Where the two-core cable of a valve coil leaves the coil's steel can, a small fitting must guide it and hold it, so that a tug on the free loop outside doesn't reach the fine winding wire. The cable is between 2.6 and 2.7 mm across its sleeve and leaves straight upward. The fitting sits in a round recess 6 mm wide in the can's roof, 8.6 mm from the can's axis, with a 3.8 mm hole through the 2.7 mm of steel below the recess's floor; the winding lies beneath and must not be touched. The coil can reach 100 °C, the cable is already threaded when it is secured, and 4,000 are needed a year.

The fitting has to grip two things, the can and the cable, and neither grip should disturb the other. I turn it from C260 brass, which is soft enough to be squeezed without cracking, and plate it with nickel.

In the can it holds by a press fit: the shank is 3.84 mm in a 3.8 mm hole, with a tapered tip to start it. At 2.6 mm long it ends 0.1 mm inside the roof and stays off the winding. A rim 5.7 mm wide and 0.6 mm thick stops it on the recess's floor.

The cable runs through a 2.7 mm bore, widened to 3 mm at both ends so that no edge cuts the sleeve, least of all at the top, where the free loop bends away and is tugged. The top 2.8 mm is a thinner neck, and its lower 2 mm are pressed to a 3 mm square once the cable is in. A 3.2 mm square would close the hole only to 2.6 mm, which squeezes the thickest cable by 0.1 mm but the thinnest not at all, so a tug could still reach the winding. At 3 mm the same brass closes the hole to about 2.3 mm and squeezes the cable by 0.3 to 0.4 mm. The hold on the thinnest cable is still to be tested. The neck's last 0.8 mm stays round: pressed with the rest, its 3 mm mouth would close to about 2.6 mm, no wider than the thinnest cable.

Between neck and rim, a 4 mm barrel with a 0.65 mm wall stays round, which keeps the squeeze away from the press fit.

The model, in CadQuery:

```python
"""Ferrule."""

import cadquery as cq

TIGHT = 0.04  # interference of a press fit
FERRULE_HOLE = 3.8
FERRULE_RIM_D, FERRULE_RIM, FERRULE_D, FERRULE_BARREL, FERRULE_H = 5.7, 0.6, 4, 3.6, 7
CRIMP_D, CRIMP_Z, CRIMP_L, CRIMP_AF, CRIMP_BORE = 3.6, 4.2, 2, 3, 2.3
FERRULE_BORE, FERRULE_MOUTH, FERRULE_SHANK = 2.7, 3, 2.6


def turned(points):
    """Revolves a contour of (diameter, z), closed along the axis."""
    contour = [(0, points[0][1]), *[(d / 2, z) for d, z in points], (0, points[-1][1])]
    return cq.Workplane("XZ").polyline(contour).close().revolve(360, (0, 0, 0), (0, 1, 0))


FERRULE = [(CRIMP_D, CRIMP_Z), (FERRULE_D, FERRULE_BARREL), (FERRULE_D, FERRULE_RIM),
           (FERRULE_RIM_D, FERRULE_RIM), (FERRULE_RIM_D, 0)]
FERRULE_FOOT = [(FERRULE_HOLE - 0.3, -FERRULE_SHANK), (FERRULE_HOLE + TIGHT, 0.4 - FERRULE_SHANK), (FERRULE_HOLE + TIGHT, 0)]

ferrule = (
    turned(FERRULE + FERRULE_FOOT[::-1])
    .faces("<Z")
    .workplane(origin=(0, 0, -FERRULE_SHANK))
    .cskHole(FERRULE_BORE, FERRULE_MOUTH, 90)
)

# its neck is pressed square on the cable
neck = (
    cq.Workplane("XY", origin=(0, 0, CRIMP_Z))
    .rect(CRIMP_AF, CRIMP_AF)
    .extrude(CRIMP_L)
    .edges("|Z")
    .fillet(0.7)
    .faces(">Z")
    .workplane(origin=(0, 0, CRIMP_Z + CRIMP_L))
    .cskHole(CRIMP_BORE, FERRULE_BORE, 90)
)

# the neck's end stays round, so that its mouth keeps its width
lip = (
    cq.Workplane("XY", origin=(0, 0, CRIMP_Z + CRIMP_L))
    .circle(CRIMP_D / 2)
    .extrude(FERRULE_H - CRIMP_Z - CRIMP_L)
    .faces(">Z")
    .workplane(origin=(0, 0, FERRULE_H))
    .cskHole(FERRULE_BORE, FERRULE_MOUTH, 90)
)

result = ferrule.union(neck).union(lip)
```
